The air cylinder that moves a wall robot's slide is held by its threaded nose alone. This part ties the nose to the frame.

- Datum: the frame's face, below the cylinder's axis; x across the axis.
- Nose: M22 x 1.5, 22 mm long, its axis 14 mm above the face. A round nut, 28 mm across and 3.5 mm thick, goes on its end.
- The frame offers M6 screws, reaching 15.6 mm past its face, at x = ±22 mm, and 4 mm dowels, 5 mm proud, at x = ±13 mm.
- Force along the axis: 390 N one way, 330 N the other, at every step.
- A carriage passes 29 mm above the face, and its bush housings pass at x = ±37 mm.
- The cylinder must stay parallel to two guide shafts.
- Wet surroundings; two a year.

The nose leaves 18.5 mm for the mount once the nut is on. I make it 16 mm thick, so the nut has its full thread. It is a plain block of 6061-T6, 60 mm wide and 28 mm high, milled and anodised. It passes under the carriage with 1 mm to spare and between the bush housings with 7 mm on each side.

A 22.3 mm bore takes the nose; shoulder and nut clamp the block from both sides, so it works in push and pull. Above the bore 2.85 mm of metal remain.

At its full 28 mm the nut has no room over the frame: its radius is 14 mm, just the height of the axis, and the nose's play in the bore can drop it 0.15 mm more. It would then hold the block off its seat and tilt the cylinder. So I have the nut turned down to 27 mm before it goes on; that leaves at least 0.35 mm under it. Its face still bears on a ring about 2 mm wide round the bore, plenty for 390 N.

The force acts 14 mm above the frame and tips the block with 390 × 14 = 5.5 N m. Over half the block's thickness that is about 340 N in each M6 screw, which 15.6 mm of thread carries easily. Two dowels, 26 mm apart, keep the axis parallel to the shafts.

The model, in FreeCAD:

```python
"""Cylinder mount."""

import math
import FreeCAD as App
import Part
from FreeCAD import Vector

PITCH = {3: 0.5, 4: 0.7, 5: 0.8, 6: 1, 8: 1.25, 9.73: 0.907, 10: 1.25, 12: 1.5, 13.16: 1.337, 16: 1.5, 20: 1.5, 22: 1.5}
CORE = {3: 2.5, 4: 3.3, 5: 4.2, 6: 5, 8: 6.8, 9.73: 8.8, 12: 10.5, 13.16: 11.8, 16: 14.5, 20: 18.5}  # tap drills
CLEAR = {3: 3.4, 4: 4.5, 5: 5.5, 6: 6.6, 22: 22.3}  # ISO 273, and the hole for the slide cylinder's nose
LEAD_IN = 0.3
INNER_TOP = 130
DOWEL_D = 4
SLIDE_DOWEL_DEPTH = 5
SLIDE_H = 144
NOSE_D = 22
MOUNT_W, MOUNT_T, MOUNT_H, MOUNT_SCREW_X, MOUNT_DOWEL_X, MOUNT_TAP = 60, 16, 28, 22, 13, 18


def bore(part, point, direction, d, depth):
    return part.cut(Part.makeCylinder(d / 2, depth, point, direction))


def widen(part, point, direction, d, lead_in=LEAD_IN):
    return part.cut(Part.makeCone(d / 2 + lead_in, d / 2, lead_in, point, direction))


def seat(part, point, direction, d, depth, lead_in=LEAD_IN):
    """A bore that takes another piece."""
    part = bore(part, point, direction, d, depth)
    return widen(part, point, direction, d, lead_in)


def drilled_depth(d, depth):
    """How far the tap drill goes for a blind thread."""
    return depth + math.ceil(2.5 * PITCH[d])


def tapped(part, point, direction, d, depth):
    part = bore(part, point, direction, d, depth)
    return bore(part, point, direction, CORE[d], drilled_depth(d, depth))


def make_cylinder_mount():
    """The nose's nut is turned down to 27 mm before it goes on, to clear the frame"""
    mount = Part.makeBox(MOUNT_W, MOUNT_T, MOUNT_H, Vector(-MOUNT_W / 2, -MOUNT_T / 2, 0))
    top_edges = [
        e for e in mount.Edges
        if abs(e.CenterOfMass.z - MOUNT_H) < 1e-6 and abs(abs(e.CenterOfMass.x) - MOUNT_W / 2) < 1e-6
    ]
    mount = mount.makeChamfer(3, top_edges)

    nose_z = SLIDE_H - INNER_TOP
    mount = seat(mount, Vector(0, -MOUNT_T / 2, nose_z), Vector(0, 1, 0), CLEAR[NOSE_D], MOUNT_T)
    mount = widen(mount, Vector(0, MOUNT_T / 2, nose_z), Vector(0, -1, 0), CLEAR[NOSE_D])

    up = Vector(0, 0, 1)
    for x in (-MOUNT_SCREW_X, MOUNT_SCREW_X):
        mount = tapped(mount, Vector(x, 0, 0), up, 6, MOUNT_TAP)
    for x in (-MOUNT_DOWEL_X, MOUNT_DOWEL_X):
        mount = seat(mount, Vector(x, 0, 0), up, DOWEL_D, SLIDE_DOWEL_DEPTH + 1)
    return mount.removeSplitter()


result = make_cylinder_mount()
Part.show(result)
```
